A model submarine is sometimes held at the bank by a thin cord. The cord is tied to a cross pin on the aft deck, and this part carries that pin.

Requirements, measured from the part's middle, forward positive:
- Seat: the flat top of a nylon deck frame, with pilot holes at -19 and +19 for 2 mm thread-forming screws, 5 mm long, driven from above.
- Pin: 3 mm spring pin, 12 mm long, lying across the boat at -12 and 6 mm above the seat.
- Pull: 6 N, if the propeller runs while the boat is held.
- Room: 12.6 mm wide between two windows in the frame, and 60 mm long.
- No sharp upper corners at the ends to catch the cord.
- Fresh water, no paint wanted.
- One a year.

The pin needs a wall on each side and the screws need a floor between them, which makes a channel open at the top. It is milled from a block of 6061 aluminium: first the side outline with the pin hole, then the hollow.

The channel is 52 mm long, 10 mm wide and 10 mm high, with 1 mm walls. That is enough, since 6 N on two walls of 1 x 3 mm is a bearing pressure of 1 MPa. The pin stands out 1 mm on each side. The 8 mm wide hollow takes the screw heads with a driver straight above them, and the 1 mm floor leaves 4 mm of thread in the nylon.

Both ends slope from 10 mm down to 5 mm, so the cord slides off them.

The part in build123d (millimetres):

```python
"""Cleat."""

from build123d import *

UP = (Align.CENTER, Align.CENTER, Align.MIN)
SIDES = (1, -1)  # fore, aft
CLEAR = {2: 2.2, 2.5: 2.7, 3: 3.4}  # clearance holes
CLEAT_L, CLEAT_W, CLEAT_H, CLEAT_T, CLEAT_SLOPE, CLEAT_END = 52, 10, 10, 1, 10, 5
CLEAT_PIN_X, CLEAT_PIN_Z, CLEAT_PIN_D, CLEAT_SCREW_DX = -12, 6, 3, 19


def cleat_side():
    half = [(CLEAT_L / 2, 0), (CLEAT_L / 2, CLEAT_END), (CLEAT_L / 2 - CLEAT_SLOPE, CLEAT_H)]
    return half + [(-x, z) for x, z in half[::-1]]


with BuildPart() as cleat:
    with BuildSketch(Plane.XZ):
        Polygon(*cleat_side(), align=None)
        with Locations((CLEAT_PIN_X, CLEAT_PIN_Z)):
            Circle(CLEAT_PIN_D / 2, mode=Mode.SUBTRACT)
    extrude(amount=CLEAT_W / 2, both=True)
    with Locations((0, 0, CLEAT_T)):
        Box(CLEAT_L, CLEAT_W - 2 * CLEAT_T, CLEAT_H, align=UP, mode=Mode.SUBTRACT)
    with Locations(*[(s * CLEAT_SCREW_DX, 0) for s in SIDES]):
        Hole(CLEAR[2] / 2)

result = cleat.part
```
